The cover closes a spraying drone's hub against sun, rain and chemical mist, and comes off for service. Heights count from the arms' axis. Inside are two lobed hexagonal plates from −22 to +22 mm, reaching 190 mm at the flats and 224 mm at the six arms, and electronics up to +51 mm near the middle. A sponge seal round the lower plate, between −23 and −20 mm, stands 6.3 mm out from the plate's edge and must be squeezed.

Six 30 mm arm tubes leave every 60°. Each carries a rubber grommet 35 mm wide, centred on the tube about 230 mm out, with an apron that fills the space below it and a 42 mm flange that stands outside the cover, from 231 mm out. Two posts in the middle of opposite flats, 194.2 mm from the centre at the arm axis, each offer an M3 thread there. The cover goes on from above with the arms in place. We build 300 a year.

At 300 a year an injection mould this large would not pay, so the cover is vacuum formed over one raised tool and trimmed. ASA stands up to sunlight without paint. The wall is drawn 1.5 mm thick all over, but the sheet must start thicker. The cover has about 1.75 times the area of its outline, so a 1.5 mm sheet would thin to about 0.86 mm on average; a 3 mm sheet leaves about 1.7 mm. The roof stays thicker than that and the sides come out thinner, so they are to be measured on the first cover. The inside keeps its size, as the tool shapes it.

The shape follows the plates: 394 mm across the flats and 462 mm across the lobes at the rim, 81 mm high. The sides lean 3° so that it leaves the tool, and the upper edges are rounded by 7 mm. The inside of the roof ends 55.5 mm above the arm axis, 4.5 mm over the electronics. Near the rim the wall presses the seal in by about 0.9 mm.

Because it drops over fitted arms, each lobe has a 35 mm notch that is open at the rim and round at the top, to suit the grommet. Two 3.4 mm holes, drilled square to the leaning wall, take the screws.

CAD program (CadQuery, mm):

```python
"""Canopy. Its rim lies at z = 0, 24 mm below the arms' axis; ARM_Z and CANOPY_Z are heights above the ground."""

import math
import cadquery as cq

X = cq.Vector(1, 0, 0)
Z = cq.Vector(0, 0, 1)
CLEAR = {2.5: 2.9, 3: 3.4, 4: 4.5, 5: 5.5}
ARM_Z = 505
CANOPY_Z, CANOPY_H, CANOPY_SHOULDER, CANOPY_BEVEL = 481, 81, 73, 24
CANOPY_SIDE, CANOPY_SIDE_HALF, CANOPY_LOBE, CANOPY_LOBE_HALF = 197, 72, 231, 27
CANOPY_WALL, CANOPY_DRAFT, CANOPY_EDGE = 1.5, 3, 7
CANOPY_LEAN = math.tan(math.radians(CANOPY_DRAFT))
NOTCH_D = 35
NOTCH_Z = ARM_Z - CANOPY_Z
POST_FACE = CANOPY_SIDE - CANOPY_WALL - NOTCH_Z * CANOPY_LEAN
POST_WAY = (X + Z * CANOPY_LEAN).normalized()


def spot(turn, x, y):
    """A point of the rim's plane, turned about the canopy's axis."""
    a = math.radians(turn)
    return cq.Vector(x * math.cos(a) - y * math.sin(a), x * math.sin(a) + y * math.cos(a), 0)


def hub_corners(inset):
    """The lobed hexagon of the canopy's rim, moved inward."""
    corners = []
    for k in range(6):
        corners += [spot(60 * k, CANOPY_LOBE, s * CANOPY_LOBE_HALF) for s in (-1, 1)]
        corners += [spot(60 * k + 30, CANOPY_SIDE, s * CANOPY_SIDE_HALF) for s in (-1, 1)]
    inward = [Z.cross(b - a).normalized() for a, b in zip(corners, corners[1:] + corners[:1])]
    return [p + (m + n) * (inset / (1 + m.dot(n))) for p, m, n in zip(corners, inward[-1:] + inward[:-1], inward)]


def canopy_body(wall, below=0):
    """The canopy as a solid, that much inside its skin and that far below its rim."""
    levels = [(-below, wall - below * CANOPY_LEAN), (CANOPY_SHOULDER - 0.75 * wall, wall + (CANOPY_SHOULDER - 0.75 * wall) * CANOPY_LEAN),
              (CANOPY_H - wall, CANOPY_BEVEL + 0.2 * wall)]
    wires = [cq.Wire.makePolygon([p + Z * z for p in hub_corners(inset)], close=True) for z, inset in levels]
    body = cq.Workplane(obj=cq.Solid.makeLoft(wires, True))
    return body.edges().filter(lambda e: e.Center().z > 1).fillet(CANOPY_EDGE - wall / 2)


skin, room = canopy_body(0), canopy_body(CANOPY_WALL, below=1)
piece = skin.cut(room)

notch = (
    cq.Workplane("YZ", origin=(CANOPY_LOBE + 1, 0, 0))
    .slot2D(2 * NOTCH_Z + NOTCH_D, NOTCH_D, 90)
    .extrude(-8)
)
for k in range(6):
    piece = piece.cut(notch.rotate((0, 0, 0), (0, 0, 1), 60 * k))

bore = (
    cq.Workplane(cq.Plane(origin=cq.Vector(POST_FACE, 0, NOTCH_Z) + POST_WAY * 3, xDir=(0, 1, 0), normal=POST_WAY * -1))
    .circle(CLEAR[3] / 2)
    .extrude(5)
)
for turn in (90, 270):
    piece = piece.cut(bore.rotate((0, 0, 0), (0, 0, 1), turn))

result = piece
```
